For the second lift of a cork, this lever props the corkscrew's handle on the bottle. Datum is its pin; y points up from the bottle, x toward the cork.

- Its ears are clamped on a nose 4.9 mm thick by a 4.05 mm bush.
- It must seat on the lip 59 mm below the pin and bear 350 N. Lips are 27 to 30 mm across, with an 18.5 mm bore.
- A shorter lever, 10.5 mm wide inside, surrounds it down to y = -40 and swings 6.5 degrees forward on the same axis. This lever stops it at both ends. At rest, the short lever's tongue, 5 mm wide, needs a face at x = -11.2 between y = -45 and -54. Pushed, its inside corners arrive at (-6.6, -36) and (-7.1, -31).
- A 1 mm spring wire hooks in at (-0.9, -11.5), through the ear on the -z side.
- Folded up, it must close over the first half of an 8.6 mm worm, which runs from 44 to 85 mm from the pin, and rest on it.

50,000 a year, in wet use.

The widths settle the shape. The ears stand 4.9 mm apart to grip the nose. Below them the arms step out to 9.9 mm over their outsides, which leaves 0.3 mm a side within the short lever. From 44 mm down they are 10.5 mm apart inside and clear the worm.

One strip of 1 mm 420 stainless makes all of it in a progressive die, and is then hardened. Each ear bears 175 / (4.05 × 1) = 43 MPa.

A web joins the arms only from y = -44.5 down. Its inner face stops the tongue, and the backs of the arms are cut to meet the short lever's corners at 6.5 degrees. The arms end in a seat about 6 mm long, enough to span the rim. Behind it a toe runs on to 66.5 mm and stays outside the neck. A 2 mm hole through that ear, centred at (-1.3, -11.3), takes the spring's hook against its front edge.

CAD program (CadQuery, mm):

```python
"""Long lever."""

import math
import cadquery as cq

SPRING_T, LINER_T, SCALE_T = 2.5, 1.2, 3.8
CORE = SPRING_T / 2 + LINER_T
HALF = CORE + SCALE_T
BUSH_HOLE = 4.1
PIN_PLAY = 0.05
BUSH = BUSH_HOLE - PIN_PLAY
PUNCHED_PLAY = 0.15
PUSH = 6.5
SHEET, BEND_R, STEP_ANGLE, SIDE_PLAY = 1, 1.5, 20, 0.3
WEB = -12.2  # outer face of the web
FOLD = WEB + SHEET + BEND_R  # where the walls begin
WALL_Z = HALF - SHEET / 2
ARM_Z = WALL_Z - SHEET - SIDE_PLAY
INNER_EAR_Z = CORE + SHEET / 2
LONG_STEPS = [(-16.5, INNER_EAR_Z, ARM_Z), (-40, ARM_Z, WALL_Z)]
LONG_TOP = -44.5
TOE = -66.5
TOE_WRAP = 50  # degrees of the corner that the toe's slope runs round
SPRING_WIRE = 1
HAIRPIN_R = 3.3
FRONT_LEAN = -21
FRONT_LEG = 9.5
HOOK_R = 1.5
SEAT_D = 2


def turned(at, angle, corners):
    """Corners turned about the origin and moved to a pin."""
    c, s = math.cos(math.radians(angle)), math.sin(math.radians(angle))
    return [(at[0] + c * x - s * y, at[1] + s * x + c * y, *r) for x, y, *r in corners]


def outline(workplane, corners):
    """A closed outline of (x, y, radius) corners; the first one is sharp."""
    sketch = workplane.moveTo(*corners[0][:2])
    for before, (x, y, r), after in zip(corners, corners[1:], corners[2:] + corners[:1]):
        if r == 0:
            sketch = sketch.lineTo(x, y)
            continue
        corner = cq.Vector(x, y)
        a = (cq.Vector(*before[:2]) - corner).normalized()
        b = (cq.Vector(*after[:2]) - corner).normalized()
        half_angle = a.getAngle(b) / 2
        start = corner + a * (r / math.tan(half_angle))
        end = corner + b * (r / math.tan(half_angle))
        middle = corner + (a + b).normalized() * (r / math.sin(half_angle) - r)
        sketch = sketch.lineTo(start.x, start.y).threePointArc((middle.x, middle.y), (end.x, end.y))
    return sketch.close()


SEAT_AT = turned((0, 0), FRONT_LEAN, [(HAIRPIN_R - (SEAT_D - SPRING_WIRE) / 2, -FRONT_LEG - HOOK_R)])[0]
CORNER_X = FOLD - math.sqrt(BEND_R ** 2 - (BEND_R - SIDE_PLAY) ** 2)
ARM_BACK = turned((0, 0), PUSH, [(CORNER_X, -35, 2), (CORNER_X, -30, 4)])
LONG_WALL = [(FOLD, LONG_TOP, 0), (-5.2, -42, 1), (-5.2, -37, 2), *ARM_BACK, (-3.3, -18, 4), (-4.2, -12, 10), (-4.1, 4.1, 4), (4.9, 4.1, 4), (2.1, -12, 20),
             (0.6, -42, 1.5), (-0.8, -44, 3), (-1.1, -59.5, 1.2), (-7.1, -59, 1), (FOLD, -63.5, 0)]


def step_run(z0, z1):
    return (z1 - z0) / math.tan(math.radians(STEP_ANGLE))


def channel(wall, steps, end, pin):
    """A lever: a web between two stepped walls, with an eye in each ear."""
    top = wall[0][1]

    # Middle line of the sheet, with the bend radii of its outer and inner face
    tight, wide = BEND_R, BEND_R + SHEET
    line = [(10, steps[0][1], 0, 0),
            *[p for y, z0, z1 in steps for p in ((y, z0, tight, wide), (y - step_run(z0, z1), z1, wide, tight))],
            (TOE - 1, WALL_Z, 0, 0)]
    shift = SHEET / 2 * math.tan(math.radians(STEP_ANGLE / 2))
    outer = [(y + shift, z + SHEET / 2, r) for y, z, r, _ in line]
    inner = [(y - shift, z - SHEET / 2, r) for y, z, _, r in line]
    sheet = outline(cq.Workplane("YZ", origin=(FOLD, 0, 0)), outer + inner[::-1]).extrude(20)

    blank = (
        outline(cq.Workplane("XY"), wall)
        .moveTo(0, 0)
        .circle((pin + PUNCHED_PLAY) / 2)
        .extrude(HALF + 1)
    )

    bend_z = HALF - SHEET - BEND_R
    diagonal = math.sqrt(0.5)
    web = (
        cq.Workplane("XZ", origin=(0, top, 0))
        .moveTo(FOLD, HALF)
        .threePointArc((FOLD - wide * diagonal, bend_z + wide * diagonal), (WEB, bend_z))
        .lineTo(WEB, 0)
        .lineTo(WEB + SHEET, 0)
        .lineTo(WEB + SHEET, bend_z)
        .threePointArc((FOLD - tight * diagonal, bend_z + tight * diagonal), (FOLD, HALF - SHEET))
        .close()
        .extrude(top - end)
    )
    return sheet.intersect(blank).union(web).mirror("XY", union=True)


lever = channel(LONG_WALL, LONG_STEPS, TOE, BUSH)
seat = (
    cq.Workplane("XY", origin=(*SEAT_AT, -INNER_EAR_Z))
    .circle(SEAT_D / 2)
    .extrude(SHEET, both=True)
)
lever = lever.cut(seat)

# The slope of the toe runs on round the corners
start = LONG_WALL[-1][1]
sections = []
for k in range(5):
    angle = math.radians(TOE_WRAP * k / 4)
    plane = cq.Plane(
        origin=(FOLD, 0, HALF - SHEET - BEND_R),
        xDir=(0, 1, 0),
        normal=(math.cos(angle), 0, math.sin(angle)),
    )
    sections.append(
        cq.Workplane(plane)
        .moveTo(start + (TOE - start) * k / 4 - 5 / 2, BEND_R + SHEET / 2)
        .rect(5, SHEET + 1)
        .val()
    )
slope = cq.Workplane(obj=cq.Solid.makeLoft(sections))

result = lever.cut(slope).cut(slope.mirror("XY"))
```
